A toy robot's head turns on a neck post, and this part closes the top of the torso round that post and holds it down; 60,000 are needed a year. Measured from the neck axis and down from the head's underside, the post has a flange 19 mm across whose top lies at 3.3 mm, and above it a key 14.8 mm across with side flats 11.8 mm apart, which must not turn; the torso's opening is 42.8 mm wide and reaches 22.4 mm ahead and 17.9 mm behind, in a 1.6 mm wall whose curve must run on unbroken, with pockets on each side (19.7 to 23.5 mm out, 6.1 to 7.6 mm down, 8.2 mm long) and at the nape (16.2 to 20.4 mm back, 8.2 to 9.8 mm down, 14.2 mm wide). The torso's front and back halves close round this part. A child may lift the whole 410 g toy by its head, or push the crown sideways with 5 N, 57 mm up.

The pull on the head arrives at the post's flange, so the collar must sit above that flange and hook under the torso. I mould it in ABS, like the shell it joins, and it can then be cemented to it. The skin is 1.6 mm thick, follows the torso's surface and stands 0.08 mm back from the opening's edge.

Round the post it thickens to a raised seat 3.1 mm high, 23 mm across at its foot. The hole is 15 mm with flats 12 mm apart, which leaves 0.1 mm a side on the key. A 19.4 mm recess below takes the flange. The seat's top is drawn 0.2 mm under the head, but nothing holds the post up: the head's weight closes that gap, and the head rubs lightly on the seat as it turns.

Three lugs fill the pockets with about 0.1 mm of play, two at the sides and one at the nape, each joined to the skin by a stem. Lifting the toy puts 4 N on them together, and the push on the crown about 5 × 64 / 45 = 7 N on each side lug. Everything lies along the neck axis, so the mould opens that way without a slide.

The part in FreeCAD (millimetres):

```python
"""Collar.

The origin lies on the neck axis, 86.7 mm below the head's underside. x (u) runs across, y (v) up the neck axis, z (h) ahead.
"""

import math
import FreeCAD as App
import Part
from FreeCAD import Vector

LEFT, RIGHT = 1, -1
WALL = 1.6
TORSO_LINES = (
    (0, 17.6, 13.5, 0.7, 14.4, 13.5, 0.7, 13, 0.5), (3.5, 22.6, 19, 0.55, 14.8, 19.5, 0.6, 15, 0.4), (8, 28.2, 24, 0.52, 15.1, 24.4, 0.6, 16.5, 0.3),
    (12, 31.8, 26.8, 0.52, 15.2, 26.3, 0.6, 17, 0.25), (16, 33.7, 28, 0.52, 15.2, 26.5, 0.6, 17, 0.22), (24, 34.5, 28, 0.52, 15.2, 26.5, 0.6, 17, 0.2),
    (40, 34.7, 28, 0.52, 15.2, 26.5, 0.6, 17, 0.2), (46, 35.6, 28, 0.52, 15.2, 26.5, 0.58, 17, 0.16), (51, 39, 28, 0.46, 15.2, 26.5, 0.5, 17, 0.1),
    (55, 42, 28, 0.42, 15, 26.5, 0.44, 16.5, 0.04), (60, 42.5, 27.7, 0.42, 14, 26.5, 0.44, 16, 0), (66, 41.5, 26.2, 0.44, 12, 26.5, 0.44, 15, 0),
    (71.5, 40, 22.7, 0.5, 10, 26.5, 0.44, 13, 0), (76, 38.2, 18.8, 0.55, 9, 26, 0.44, 11, 0), (79, 34.5, 15.8, 0.56, 8, 23, 0.48, 9, 0),
    (81.4, 27.5, 13.2, 0.56, 6, 18, 0.52, 6, 0), (83.2, 20.5, 11.8, 0.56, 4, 14, 0.55, 4, 0), (84.8, 13, 11, 0.55, 2, 11.4, 0.55, 2, 0))
TORSO = tuple((v, -w, w, f, kf, kf, 0, ff, crease) for v, w, f, kf, ff, b, kb, fb, crease in TORSO_LINES)
TORSO_BACK = tuple((v, -w, w, b, kb, kb, 0, fb, 0) for v, w, f, kf, ff, b, kb, fb, crease in TORSO_LINES)
COLLAR_SEAT, COLLAR_TOP, COLLAR_HOLE_R, COLLAR_HOLE_FLAT = 83.4, 86.5, 7.5, 6
COLLAR_W = 21.4
COLLAR_TAB = (19.8, 23.4, 79.2, 80.5, 8)
NAPE_TAB = (7, 77, 78.4, 16.2, 20.2)  # the collar's third tab: half its width, v from, to, h from, to
# z goes up the neck axis, and the seams of round bodies lie clear of the flats
ALONG_V = App.Placement(Vector(), App.Rotation(Vector(1, 0, 0), -90) * App.Rotation(Vector(0, 0, 1), 200)).toMatrix()
COLUMNS = 9


def apart(a, b):
    return math.hypot(b[0] - a[0], max(abs(q - p) for p, q in zip(a[1:4], b[1:4])))


def traced(rows):
    """Close rows on curves that pass through the given ones and never overshoot them."""
    steps = [apart(a, b) for a, b in zip(rows, rows[1:])]
    rates = [[(q - p) / h for p, q in zip(a, b)] for a, b, h in zip(rows, rows[1:], steps)]
    slopes = [rates[0], *([2 * p * q / (p + q) if p * q > 0 else 0 for p, q in zip(a, b)] for a, b in zip(rates, rates[1:])), rates[-1]]
    out = []
    for k, h in enumerate(steps):
        count = math.ceil(h / 0.25)
        for t in (i / count for i in range(count)):
            out.append([(1 + 2 * t) * (1 - t) ** 2 * a + t * (1 - t) ** 2 * h * p + t * t * (3 - 2 * t) * b + t * t * (t - 1) * h * q
                        for a, b, p, q in zip(rows[k], rows[k + 1], slopes[k], slopes[k + 1])])
    return [*out, list(rows[-1])]


def between(rows, keys, key):
    k = min(max(sum(other <= key for other in keys), 1), len(keys) - 1)
    t = (key - keys[k - 1]) / (keys[k] - keys[k - 1])
    return [p + t * (q - p) for p, q in zip(rows[k - 1], rows[k])]


def sunk(rows, wall):
    """The rows of the face that lies one wall further in."""
    keys, out = [r[0] for r in rows], []
    for key in keys:
        v = keys[0] + wall + (key - keys[0]) * (1 - 2 * wall / (keys[-1] - keys[0]))
        near = [(between(rows, keys, v + wall * math.sin(a)), wall * math.cos(a)) for a in (k * math.pi / 24 for k in range(-12, 13))]
        row = between(rows, keys, v)
        for c in (0, COLUMNS):
            row[c + 1] = max(r[c + 1] + d for r, d in near)
            row[c + 2], row[c + 3] = (min(r[c + i] - d for r, d in near) for i in (2, 3))
        out.append(row)
    return out


def arch(row, lean=1.0, way=1):
    """One half of a section, from u to u over the crest. Its flanks lean in for draft."""
    v, u0, u1, high, k0, k1, crest, flat, crease = row

    def spot(u, h):
        return Vector(u, v, way * h)

    flanks = []
    for u, top, k in ((u0, crest - flat, k0), (u1, crest + flat, k1)):
        rise, run = k * high, top - u
        slant = math.copysign(min(lean * 0.02 * rise, 0.3 * abs(run)), run)
        curve = Part.BezierCurve()
        curve.setPoles([spot(u, 0), spot(u + slant, rise), spot(top - k * run, high - crease * k * abs(run)), spot(top, high)])
        flanks.append(curve.toShape())
    ridge = [Part.LineSegment(spot(crest - flat, high), spot(crest + flat, high)).toShape()] if flat else []
    return [flanks[0], *ridge, flanks[1]]


def section(front, back, lean=1.0):
    """A closed section from its front and back rows."""
    return Part.Wire(arch(front, lean) + arch(back, lean, -1)[::-1])


def skin(wall=0.0, step=3.5):
    """A smooth body through the torso's rows. With a wall, the room inside."""
    rows = traced([a + b for a, b in zip(TORSO, TORSO_BACK)])
    rows = sunk(rows, wall) if wall else rows
    run = [0]
    for a, b in zip(rows, rows[1:]):
        run.append(run[-1] + apart(a, b))
    count = max(round(run[-1] / step), 5)
    rows = [between(rows, run, run[-1] * k / count) for k in range(count + 1)]
    wires = []
    for k, row in enumerate(rows):
        a, b = rows[max(k - 1, 0)], rows[min(k + 1, count)]
        lean = min(apart(a, b) / (b[0] - a[0]), 3)
        wires.append(section(row[:COLUMNS], [row[0], *row[COLUMNS + 1:]], lean))
    return Part.makeLoft(wires, True, False, False, 8)


def collar_plug(more=0.0):
    """The opening for the collar."""
    def wire(v, out):
        wide, front, back = COLLAR_W + out, 22.4 + out, 17.9 + out
        return section((v, -wide, wide, front, 0.8, 0.8, 0, 0, 0), (v, -wide, wide, back, 0.7, 0.7, 0, 0, 0))
    return Part.makeLoft([wire(69, more + 0.15), wire(92, more - 0.15)], True, True)


def tab(side, u0, u1, v0, v1, wide):
    """A lug at one side, or its stem: a plain block, centred on h = 0."""
    return Part.makeBox(u1 - u0, v1 - v0, wide, Vector(min(side * u0, side * u1), v0, -wide / 2))


def nape_tab(v1):
    """The lug at the nape, or its stem, up to v1."""
    half, low, _, h0, h1 = NAPE_TAB
    return Part.makeBox(2 * half, v1 - low, h1 - h0, Vector(-half, low, -h1))


def torso_wall(plug):
    """The piece of the torso's wall that fills an opening."""
    return skin().common(plug).cut(skin(WALL))


u0, u1, v0, _, wide = COLLAR_TAB
plug = collar_plug(-0.08)
collar = torso_wall(plug)

rim = COLLAR_TOP - 0.8
ring = Part.makeCone(11.5, 11.2, rim - COLLAR_SEAT, Vector(0, 0, COLLAR_SEAT))
ring = ring.fuse(Part.makeCone(11.2, 10.5, COLLAR_TOP - rim, Vector(0, 0, rim)))
collar = collar.fuse(ring.transformed(ALONG_V))

stems = [tab(side, u0, u1, v0, 82.1, wide) for side in (LEFT, RIGHT)] + [nape_tab(81)]
for stem in stems:
    collar = collar.fuse(stem.common(plug))
tabs = [tab(side, *COLLAR_TAB) for side in (LEFT, RIGHT)] + [nape_tab(NAPE_TAB[2])]
collar = collar.multiFuse(tabs).removeSplitter()

# A round hole with two flats, which face x
hole = Part.makeCylinder(COLLAR_HOLE_R, 12, Vector(0, 0, 78)).transformed(ALONG_V)
hole = hole.common(Part.makeBox(2 * COLLAR_HOLE_FLAT, 14, 4 * COLLAR_HOLE_R, Vector(-COLLAR_HOLE_FLAT, 77, -2 * COLLAR_HOLE_R)))
recess = Part.makeCylinder(19.4 / 2, COLLAR_SEAT - 78, Vector(0, 0, 78)).transformed(ALONG_V)
collar = collar.cut(hole).cut(recess)

result = collar.removeSplitter()
Part.show(result)
```
